Three gear motors hang side by side in a robot's palm, each driving a lead screw beside it. One plate holds the motors and closes the gear housing from below.

Coordinates in mm, in the plate's plane; its top lies against the housing:
- Motor axes: (0.85, −7), (19.35, −7), (10.1, 3.2). Each motor is 13 mm across, with a boss 5 mm wide and 1.5 mm high, and two M1.6 threads on a 9.5 mm circle.
- Screw axes: (9.25, −7), (27.75, −7), (1.7, 3.2). In one direction of travel each screw's foot, 1 mm across, turns on the plate and presses with up to 225 N.
- The gears run 0.2 mm above the top face, in pockets that are open below and reach 4.8 mm from the motor and screw axes.
- Two feet of the housing stand down past the plate, at x from −11.9 to −5.5 and from 27.3 to 33.7, both at y from 3.5 to 11.
- The housing has 2 mm dowels at (−5.2, 0.2) and (29.5, 0.6), and M2 threads at (−7, −13.5), (10.1, −15), (28.5, −15) and (20, 4.5).

Yearly need: 200. Greased, indoors.

The screw feet decide the material. At 225 N on a foot 1 mm across the pressure is 225 / 0.785 = 290 MPa, and it turns. Aluminium would wear into a pit there, and the screws would gain end play. So the plate is polished spring steel strip, already hardened and tempered to 45 HRC, and serves as the bearing face itself. It needs no separate thrust pads.

Strip this hard is best cut by laser, with the holes finished by drilling and reaming. At 2 mm it is thicker than the motors' 1.5 mm bosses, which centre in 5 mm holes, and deep enough for countersunk heads. The motor screws must be sunk flush in the top, because the gears pass 0.2 mm above. The plate's own screws are sunk from below. Two holes of 2.05 mm slip over the dowels and set the distance between motors and screws. Blackening and grease keep off rust.

The plate must also close the housing beside the screw at (27.75, −7), where the gear's pocket reaches x = 32.55. A straight edge from the corner screw to the dowel would lie at 31.76 and leave a slit 0.8 mm wide and 5 mm long, where grease gets out and dirt gets in. So the outline is carried round that screw's axis at a radius of 5.5 mm, and laps the pocket's rim by 0.7 mm.

The part in build123d (millimetres):

```python
"""Motor plate. Its top lies at z = 97.4, and the motors hang toward -z."""

import cmath
import math
from collections import namedtuple
from types import SimpleNamespace as Sizes
from build123d import *

def polar(radius, degrees):
    return cmath.rect(radius, math.radians(degrees))


def meet(p, r, q, s, near):
    """The place at r from p and s from q that lies nearest to near."""
    span = abs(q - p)
    run = (r * r - s * s + span * span) / (2 * span)
    rise = math.sqrt(r * r - run * run)
    return min((p + (q - p) / span * complex(run, side * rise) for side in (1, -1)), key=lambda w: abs(w - near))


PLAY = 0.1
LEAD_IN = 0.2
AXLE = 3
SHAFT = 4
DOWEL_SLIP = 2.05
COARSE = {1.6: 0.35, 2: 0.4, 2.5: 0.45, 3: 0.5, 4: 0.7}
CLEAR = {1.6: 1.8, 2: 2.2, 2.5: 2.7, 3: 3.4}
SUNK_HEAD = {1.6: 3.6, 2: 4.48, 2.5: 5.6}  # the full cones of ISO 7046 and ISO 10642
PRELOAD = 0.02
THRUST_BEARING = Sizes(bore=3, d=6, high=3.5, washer=1, springs=2, thick=0.3, cone=0.15, gap=0.1)
LARGE_THRUST_BEARING = Sizes(bore=3, d=8, high=3.5, washer=1, springs=1, thick=0.5, cone=0.2, gap=0.15)
for bearing in (THRUST_BEARING, LARGE_THRUST_BEARING):
    bearing.stack = bearing.high + bearing.springs * bearing.thick + bearing.cone - PRELOAD
MODULE = 0.4
GEAR_WIDE = 2.5
GEAR_GAP = 0.4
SCREW = Sizes(d=3, shank=2.95, under=0.1, collar=4, plain=5.8, long=17, foot=GEAR_GAP + GEAR_WIDE + 0.2)
THRUST_PIN = Sizes(d=AXLE, flat=0.5)  # flat: from its axis
STOUT_THRUST_PIN = Sizes(d=SHAFT, flat=1)
FINGER_MOTOR = Sizes(d=10, can=10, long=32, head=12.8, shaft=2, out=2.9, boss=0, circle=0, screws=(), rpm=13000, ratio=36, stages=2, torque=0.92, volts=12, amps=0.11, boost=2)
PALM_MOTOR = Sizes(d=13, can=13, long=39, head=15.5, shaft=2, out=4.7, boss=5, circle=9.5, screws=(90, 270), rpm=12500, ratio=21, stages=2, torque=2, volts=24, amps=0.115, boost=2)
THUMB_MOTOR = Sizes(d=12, can=12, long=35.5, head=13.5, shaft=2, out=2.9, boss=0, circle=0, screws=(), rpm=12000, ratio=21, stages=2, torque=1.8, volts=24, amps=0.1, boost=2)
DATUM = 8.5
GROMMET = Sizes(d=3, long=4, bore=1.2, mouth=1.8, waist=(0.4, 3.6), slit=0.3, off=0.05, seat=6.5)
FINGER = Sizes(
    length=(45, 32, 30.5), span=(56, 76, 80), rest=(0, 0), motor=FINGER_MOTOR, bearing=THRUST_BEARING, motor_y=3.6, teeth=21, lead=1, sole=1, sides=(1,), keeper=THRUST_PIN, keeper_y=-4.2, groove=159,
    lever=polar(6, 147), lever_pin=AXLE, push_rod=12, anchor_r=8.3, side_link=47, lug=polar(5, 42), tip_lever_r=4.7, coupler=32,
    half=5.6, collar=(17, -10.4, 10.4, 5), collar_top=13, barrel=(15, -9.4, 9.4, 6, 5), slope=29, hub=3.5, lug_r=2,
    collar2=(17, -9, 9, 5), floor2=5.6, hood2=(7.3, -1), sleeve2=(6.5, 23.6), barrel2=(15, -7.6, 8, 6), bore2=11, half2=4.5, crown=4.3,
    tip_r=8.25, tip_y=-0.5, floor3=4.6, hood3=(4.6, -1), cap=(6.5, 27), nail_y=4, core=(11, -5, 22.5))
THUMB = Sizes(
    length=(48.5, 38, 35), span=(56, 56, 81), rest=(-15, -36), motor=THUMB_MOTOR, bearing=LARGE_THRUST_BEARING, motor_y=4, teeth=26, lead=0.5, sole=2.4, sides=(1, -1), keeper=STOUT_THRUST_PIN, keeper_y=-6.4, groove=55,
    lever=polar(7, 170), lever_pin=SHAFT, push_rod=15.5, anchor_r=7.3, side_link=50.3, lug=polar(6.3, 37), tip_lever_r=4.5, coupler=36.5,
    half=7.7, collar=(22, -13, 12.5, 6), collar_top=33, barrel=(15.4, -13, 12.5, 5), slope=33, hub=4.5, lug_r=2.3,
    collar2=(22, -10.5, 10.5, 4.5, 6), floor2=7.6, hood2=None, sleeve2=(11.5, 30.5), barrel2=(20, -9.5, 9.5, 8), bore2=13, half2=5.6, crown=6,
    tip_r=9.25, tip_y=0, floor3=6.3, hood3=(6.3, 2.2), cap=(8.5, 33.5), nail_y=0, core=(12, -5.5, 28))
FINGER.spring = Sizes(d=8.4, wire=0.7, coils=6, free=20.5, set=9.5, square_at=9)
THUMB.spring = Sizes(d=10, wire=0.9, coils=6, free=28, set=14.2, square_at=20)
for digit in (FINGER, THUMB):
    digit.screw_y = digit.motor_y - MODULE * digit.teeth
    digit.keeper_at = complex(digit.keeper_y, DATUM - SCREW.foot - digit.keeper.flat)
    digit.groove_at = digit.motor_y * 1j + polar(digit.motor.d / 2 - PLAY, digit.groove)
    digit.grommet_at = digit.motor_y * 1j + polar((digit.motor.d + GROMMET.d) / 2 + GROMMET.off, digit.groove)
    open_lever = digit.length[0] * 1j + digit.lever * polar(1, digit.rest[0])
    digit.anchor = meet(0, digit.anchor_r, open_lever, digit.side_link, digit.anchor_r)
    open_lug = digit.lug * polar(1, -digit.rest[0]) - digit.length[1] * 1j
    digit.tip_lever = meet(0, digit.tip_lever_r, open_lug, digit.coupler, -digit.tip_lever_r) * polar(1, -digit.rest[1])
BASE_Y = -7
FINGER_PITCH = 18.5
KNUCKLES = {"index": 1.5 * FINGER_PITCH + 142j, "middle": 0.5 * FINGER_PITCH + 142j, "ring": -0.5 * FINGER_PITCH + 136.5j, "little": -1.5 * FINGER_PITCH + 127j}
BAR = Sizes(foot=86, face=97.4, ear_top=100.7, datum=100.5, top=104, boss=106.7, tower=129.5, tower_y=(-12.5, -1.5), ear=6.3, plate=2, front=-18, lugs=(-12, 14), lug_y=-20.3, lug_z=100.6, side_lug=42.9 - 4.2j, root=3.1)
PALM_DRIVES = {name: (complex(KNUCKLES[name].real, BASE_Y), -1) for name in ("index", "middle")} | {"spread": (1.7 + 3.2j, 1)}  # screw; side of its motor
PALM_MOTORS = {name: screw + side * MODULE * FINGER.teeth for name, (screw, side) in PALM_DRIVES.items()}
PLATE_SCREWS, PLATE_PINS = (-7 - 13.5j, 10.1 - 15j, 28.5 - 15j, 20 + 4.5j), (-5.2 + 0.2j, 29.5 + 0.6j)
Drilling = namedtuple("Drilling", "kind at way d deep pitch", defaults=[None])
Z = Vector(0, 0, 1)


def xy(place, z=0):
    return Vector(place.real, place.imag, z)


def outline(*discs):
    """A face bounded by a belt round the discs."""
    discs = [(complex(c), r) for c, r in discs]
    runs = []
    for (a, ra), (b, rb) in zip(discs, discs[1:] + discs[:1]):
        out = (b - a) / abs(b - a) * cmath.rect(1, -math.acos(round((ra - rb) / abs(b - a), 12)))
        runs.append((a + ra * out, b + rb * out))
    edges = []
    for (centre, r), (_, start), (end, onward) in zip(discs, runs[-1:] + runs, runs):
        if r and abs(end - start) > 1e-6:
            sweep = cmath.phase((end - centre) / (start - centre)) % math.copysign(math.tau, r)
            edges.append(Edge.make_three_point_arc(xy(start), xy(centre + (start - centre) * cmath.rect(1, sweep / 2)), xy(end)))
        if abs(onward - end) > 1e-6:
            edges.append(Edge.make_line(xy(end), xy(onward)))
    return Face(Wire(edges))


def polygon(*corners):
    return outline(*((c, 0) for c in corners))


def along_z(face, start, end, mode=Mode.ADD):
    extrude(Plane.XY.offset(start) * face, end - start, dir=Z, mode=mode)


def pitch_of(hole):
    return hole.pitch or COARSE[hole.d]


def drill(holes):
    """Cuts drilled, countersunk, tapped, reamed, flat-bottomed and milled holes."""
    point = math.tan(math.radians(20)) / 2
    for hole in holes:
        d, deep = hole.d, hole.deep
        if hole.kind == "sink":
            steps = [(SUNK_HEAD[d] + 2, -1), (SUNK_HEAD[d], 0), (CLEAR[d], (SUNK_HEAD[d] - CLEAR[d]) / 2), (CLEAR[d], deep), (0, deep)]
        elif hole.kind == "tap":
            core, end = d - pitch_of(hole), deep + 2 * pitch_of(hole)
            steps = [(d, -0.5), (d, deep), (core, deep), (core, end), (0, end + core * point)]
        elif hole.kind == "ream":
            steps = [(d + 2 * LEAD_IN, -0.5), (d + 2 * LEAD_IN, 0), (d, LEAD_IN), (d, deep + 0.5), (0, deep + 0.5 + d * point)]
        elif hole.kind == "seat":
            steps = [(d + 2 * LEAD_IN, -0.5), (d + 2 * LEAD_IN, 0), (d, LEAD_IN), (d, deep), (0, deep)]
        else:
            steps = [(d, -0.5), (d, deep), (0, deep + d * point * (hole.kind == "drill"))]
        profile = Plane.XZ * polygon(complex(0, steps[0][1]), *(complex(size / 2, z) for size, z in steps))
        cutter = Solid.revolve(profile, 360, Axis.Z)
        add(Plane(hole.at, z_dir=hole.way).location * cutter, mode=Mode.SUBTRACT)


MOTOR_SCREWS = {name: [centre + polar(PALM_MOTOR.circle / 2, a) for a in PALM_MOTOR.screws] for name, centre in PALM_MOTORS.items()}
# It bulges round the index finger's screw, to close the gear's pocket
PLATE_OUTLINE = [(PLATE_SCREWS[0], 3), (PLATE_SCREWS[1], 3), (PLATE_SCREWS[2], 3), (PALM_DRIVES["index"][0], 5.5), (PLATE_PINS[1], 2.5), (25.5 + 5.6j, -2), (19.5 + 7.6j, 3), (0.5 + 7.6j, 3), (-5 + 5.3j, -2), (PLATE_PINS[0] - 1, 2.5)]
PLATE_HOLES = [*(Drilling("ream", xy(c, BAR.face), -Z, PALM_MOTOR.boss, BAR.plate) for c in PALM_MOTORS.values()), *(Drilling("ream", xy(c, BAR.face), -Z, DOWEL_SLIP, BAR.plate) for c in PLATE_PINS),
               *(Drilling("sink", xy(c, BAR.face), -Z, 1.6, BAR.plate + 1) for pair in MOTOR_SCREWS.values() for c in pair),
               *(Drilling("sink", xy(c, BAR.face - BAR.plate), Z, 2, BAR.plate + 1) for c in PLATE_SCREWS)]
drilled = True

with BuildPart() as plate:
    along_z(outline(*PLATE_OUTLINE), BAR.face - BAR.plate, BAR.face)
    if drilled:
        drill(PLATE_HOLES)

result = plate.part
```
